A servo for small model aircraft needs the gear that takes the motor's speed down for the first time. It spins loose on a fixed 1.0 mm steel pin at up to 4,900 rpm, greased.

Take heights from the deck's floor under it. A boss 2.3 mm across surrounds the pin up to 0.5 mm and takes the thrust. The motor pinion, nylon, stands 3.9 mm from the pin: 8 teeth, module 0.2, shift +0.4, from -0.25 to 1.2 mm. The driven wheel stands 5.98 mm away on the other side: 38 teeth, module 0.25, shift -0.4, from 1.05 to 2.15 mm. Both are cut for 25 degrees. The next gear on the pin begins at 2.35 mm. The deck's well has a radius of 3.49 mm.

Stall brings 1.4 N from the motor pinion and 3.1 N on the driven wheel. The case is nylon and swells when damp. Yearly need: 200,000.

The two centres and the mates' teeth fix a 31-tooth wheel and a 10-tooth pinion, made as one injection moulding. Nylon suits it: the forces are small, and the wheel then swells in step with the nylon case and motor pinion.

Height is scarce, so the wheel hangs round the boss. A recess 2.5 mm across and 0.38 mm deep brings the thrust face to 0.03 mm above the boss, while the 0.7 mm wheel sits lower. The web left at the pinion's root is 0.32 mm thick. The stall torque of 4.3 mN m shears it at about 2 MPa, so it is thick enough.

The bore has 0.03 mm of play on the pin, and the rim under the pinion's teeth is 0.49 mm. The pinion ends 0.03 mm below the next gear. The profile is shifted because ten teeth would be undercut. The gate lies in a dimple 0.35 mm deep in the underside, so its scar cannot rub on the deck.

The model, in build123d:

```python
"""First gear. Its z = 0 is the wheel's underside, 0.15 mm above the deck's floor; WELL_Z, PIN_BOSS_Z and GEAR_Z are heights above the underside of the servo's case."""

import collections
import math
from build123d import *

DRAFT = 0.5
SLOPE = math.tan(math.radians(DRAFT))
LEAD_IN = 0.15
SMALL_LEAD_IN = 0.1
RUN = 0.03
LIP_GAP = 0.1
WELL_Z = 13.8
PIN_BOSS_D = 2.3
PIN_BOSS_Z = 14.3
Stage = collections.namedtuple("Stage", "module pinion wheel shift pinion_addendum wheel_addendum thinning")
STAGES = [Stage(0.2, 8, 31, 0.4, 0.82, 1.16, 0.13), Stage(0.25, 10, 38, 0.4, 0.92, 1.15, 0.06),
          Stage(0.25, 12, 36, 0.3, 0.97, 1.06, 0.06), Stage(0.4, 7, 23, 0.3, 0.91, 0.99, 0.04)]
PRESSURE_ANGLE, ROOT_GAP, ROOT_ROUND = 25, 0.22, 0.25  # the last two in modules
PIN_D = 1.0
FLOAT = 0.03
WHEEL_GAP = 0.2
FACE_W = [0.7, 1.1, 2.05, 4.2]
GEAR_Z = [WELL_Z + LEAD_IN + sum(FACE_W[:k]) + k * WHEEL_GAP for k in range(4)]  # undersides of gears 1 to 3 and of the output gear
FIRST_GEAR_SEAT = PIN_BOSS_Z + FLOAT - GEAR_Z[0]
GATE_R, DIMPLE_D, DIMPLE_DEPTH = 2.2, 1.1, 0.35  # each gear's gate lies sunk in its underside
UP = (Align.CENTER, Align.CENTER, Align.MIN)


def polar(radius, degrees):
    return radius * math.cos(math.radians(degrees)), radius * math.sin(math.radians(degrees))


def above(z):
    return Plane.XY.offset(z)


def below(z):
    return Plane((0, 0, z), x_dir=(1, 0, 0), z_dir=(0, 0, -1))


def post(place, radius, z0, z1):
    """A round post or core pin with draft: it has that radius at z0 and narrows toward z1."""
    with BuildPart() as body:
        with Locations(above(z0) if z1 > z0 else below(z0)):
            with Locations((place[0], place[1] if z1 > z0 else -place[1])):
                Cone(radius, radius - SLOPE * abs(z1 - z0), abs(z1 - z0), align=UP)
    return body.part


def mouth(place, diameter, z, way, size=LEAD_IN):
    """The lead-in of a hole that starts at z and runs up (1) or down (-1)."""
    with BuildPart() as body:
        with Locations(Plane((*place, z), z_dir=(0, 0, way))):
            Cone(diameter / 2 + size, diameter / 2 - size, 2 * size, align=UP)
    return body.part


def teeth(plane, stage, count, shift, addendum, mate_addendum):
    """An involute gear's outline, with one tooth on +x. The roots are fully round, and no deeper than the mate needs."""
    module, angle = stage.module, math.radians(PRESSURE_ANGLE)
    pitch_r = module * count / 2
    base_r, root_r, tip_r = pitch_r * math.cos(angle), pitch_r + module * (shift - mate_addendum - ROOT_GAP), pitch_r + module * (shift + addendum)
    round_r = root_r + module * ROOT_ROUND
    foot_r = max(base_r, round_r)

    def half_tooth(radius):
        roll = math.acos(min(1, base_r / radius))
        return math.degrees((math.pi / 2 + 2 * shift * math.tan(angle) - stage.thinning) / count + math.tan(angle) - angle - math.tan(roll) + roll)

    flank = [foot_r + (tip_r - foot_r) * share for share in (0, 0.2, 0.55, 1)]
    pitch, foot, tip = 360 / count, half_tooth(foot_r), half_tooth(tip_r)
    with BuildSketch(plane) as outline:
        with BuildLine():
            for centre in (k * pitch for k in range(count)):
                for side in (-1, 1):
                    Spline(*[polar(radius, centre + side * half_tooth(radius)) for radius in flank])
                    if round_r < foot_r:
                        Line(polar(round_r, centre + side * foot), polar(foot_r, centre + side * foot))
                Line(polar(tip_r, centre - tip), polar(tip_r, centre + tip))
                ThreePointArc(polar(round_r, centre + foot), polar(root_r, centre + pitch / 2), polar(round_r, centre + pitch - foot))
        make_face()
    return outline.sketch


def pinion_teeth(number, z):
    stage = STAGES[number]
    return teeth(above(z), stage, stage.pinion, stage.shift, stage.pinion_addendum, stage.wheel_addendum)


def wheel_teeth(number):
    stage = STAGES[number]
    return teeth(Plane.XY, stage, stage.wheel, -stage.shift, stage.wheel_addendum, stage.pinion_addendum)


def compound_gear(stage, top, shaft_d, seat=0.0):
    """The wheel of one stage under the pinion of the next, loose on its shaft. Its thrust face lies that far up in a seat."""
    height = top - GEAR_Z[stage]
    with BuildPart() as gear:
        extrude(wheel_teeth(stage), amount=FACE_W[stage])
        extrude(pinion_teeth(stage + 1, FACE_W[stage]), amount=height - FACE_W[stage])
        Cylinder((shaft_d + RUN) / 2, height, align=UP, mode=Mode.SUBTRACT)
        add(mouth((0, 0), shaft_d + RUN, seat, 1, SMALL_LEAD_IN), mode=Mode.SUBTRACT)
    return gear.part


with BuildPart() as gear:
    add(compound_gear(0, GEAR_Z[2] - FLOAT, PIN_D, FIRST_GEAR_SEAT))
    Cylinder(PIN_BOSS_D / 2 + LIP_GAP, FIRST_GEAR_SEAT, align=UP, mode=Mode.SUBTRACT)  # the wheel hangs round the pin's boss
    add(post((GATE_R, 0), DIMPLE_D / 2, 0, DIMPLE_DEPTH), mode=Mode.SUBTRACT)

result = gear.part
```
